- Floor under the rear of a 3 g flyer's body. It carries two rear legs, the battery tray and one end of a moving guide.
- Datum, in mm: x forward from the middle of the drive linkage, y sideways from the centreline; the layout is symmetrical.
- Back panel: stands on the floor at x −8. Side panels: 0.15 thick, at y 6.4.
- An upright frame, 0.3 thick, at x −4.3 has feet from y 5.0 to 5.9.
- Guide: 6 wide, glued underneath from x −12.2 to −11.6, on a spacer 0.5 thick that keeps it clear of the floor behind its opening. It hinges at x −10.65 and swings up through the floor's level further forward.
- Leg brackets: 0.5 thick, two tabs 0.8 wide each, at about (−8.5, 6.2) and (−7.3, 4.4).
- A battery wall, 0.15 thick, stands at x −9.9 with tabs 1.6 long at y 3.5.
- Load: 75 mN at each leg's ankle, about 34 out.
- 20 a year.

The legs set the thickness. 75 mN at 34 mm is 2.5 N mm, and a bracket's two tabs are 2.2 mm apart, so each pulls or pushes on the floor with about 1.2 N. I use 0.3 mm phenolic laminate, laser-cut.

The guide needs a hole just where a floor would like to be solid. I open a bay from the front edge back to x −9, 6.5 mm wide and flared toward the front, which leaves at least 0.25 mm on each side of the guide. Behind it a lip, 3.2 mm deep, joins the two halves and gives the guide's fixed end its glue face.

On each side the floor reaches y 7, under the side panel and past it, so the panel stands on solid sheet. A small finger runs further forward under the panel. The upright frame's feet drop into notches in the front edge. The bracket slots lie along the legs' direction, so the brackets need no bend. The rear corners are cut off to save mass.

The model, in CadQuery:

```python
"""Rear floor. It carries the rear legs and the guide, which swings in its bay."""

from math import cos, degrees, radians, sin
import cadquery as cq

SHEET = 0.15  # panels, frames and ribs
DOUBLE, THICK = 2 * SHEET, 0.5
GLUE = 0.05  # play of a slot
NARROWEST = 0.75  # of a laser-cut slot, in thicknesses of its sheet
TAB = 1.6
SIDE_PLAY = 0.05  # between the drive linkage and the upright frame
WIDTH = 7.6  # along the stroke axes
RIB_X = (WIDTH + DOUBLE) / 2
FRAME_X = RIB_X + DOUBLE + SIDE_PLAY  # the middle of the upright frame is this far aft of the datum
GUIDE_WIDTH = 6
GUIDE_ROOM = GUIDE_WIDTH / 2 + 0.25
REAR = -8
BACK_HALF = 7
FRAME_LEG = (5, 5.9)
CELL_X = -10
FLOOR_LIP = -12.2
FLOOR_BAY = -9
CELL_STOP_X = CELL_X + SHEET / 2
CELL_STOP_TAB_Y = 3.5
LEG_D = 0.25
ANKLE_D = 0.2
REAR_LEG = dict(ankle=(-27, 33.3), leg=(124, 16.3), foot=(96, 2), post=32.8)
REAR_POSTS = (0, -2.2)
REAR_POST_WIDTH = 0.8


def way(bearing, rise):
    return cq.Vector(cos(radians(bearing)) * cos(radians(rise)), sin(radians(bearing)) * cos(radians(rise)), sin(radians(rise)))


def leg_post(ankle, leg, foot, post):
    """Where the leg meets its post, in plan; leg and foot lie along the ankle wire, inside the bend."""
    up, out = way(leg[0], -leg[1]) * -1, way(*foot)
    bend = 180 - degrees(up.getAngle(out))
    middle = (up + out).normalized()
    corner = cq.Vector(*ankle, 0) + middle * ((ANKLE_D + LEG_D) / 2 / cos(radians(bend / 2)))
    at = corner + up * (post / cos(radians(leg[1])))
    return (at.x, at.y, 0)


def patch(x0, x1, y0, y1):
    return cq.Workplane("XY").center((x0 + x1) / 2, (y0 + y1) / 2).rect(abs(x1 - x0), abs(y1 - y0)).extrude(DOUBLE / 2, both=True)


def slots(plane, points, width, height):
    return cq.Workplane(plane).pushPoints(points).rect(width, height).extrude(DOUBLE, both=True)


front = DOUBLE / 2 - FRAME_X
bracket_plane = cq.Plane(origin=leg_post(**REAR_LEG), xDir=way(REAR_LEG["leg"][0], 0), normal=(0, 0, 1))

result = (
    cq.Workplane("XY")
    .polyline([(FLOOR_LIP, 0), (FLOOR_BAY, 0), (FLOOR_BAY, GUIDE_ROOM), (REAR + 1.6, GUIDE_ROOM), (front, FRAME_LEG[0] - 0.5),
               (front, BACK_HALF), (CELL_X + 0.5, BACK_HALF), (FLOOR_LIP, GUIDE_ROOM + 1)])
    .close()
    .extrude(DOUBLE / 2, both=True)
    .union(patch(front, -WIDTH / 2 + 1, FRAME_LEG[1] + GLUE / 2, BACK_HALF))  # laps under the side panel
    .cut(slots("XY", [(-FRAME_X, sum(FRAME_LEG) / 2)], DOUBLE + GLUE, FRAME_LEG[1] - FRAME_LEG[0] + GLUE))
    # Slots for a leg bracket's tabs
    .cut(slots(bracket_plane, [(reach, 0) for reach in REAR_POSTS], REAR_POST_WIDTH + GLUE, THICK + GLUE))
    .cut(slots("XY", [(CELL_STOP_X, CELL_STOP_TAB_Y)], NARROWEST * DOUBLE, TAB + GLUE))
    .mirror("XZ", union=True)
)
```
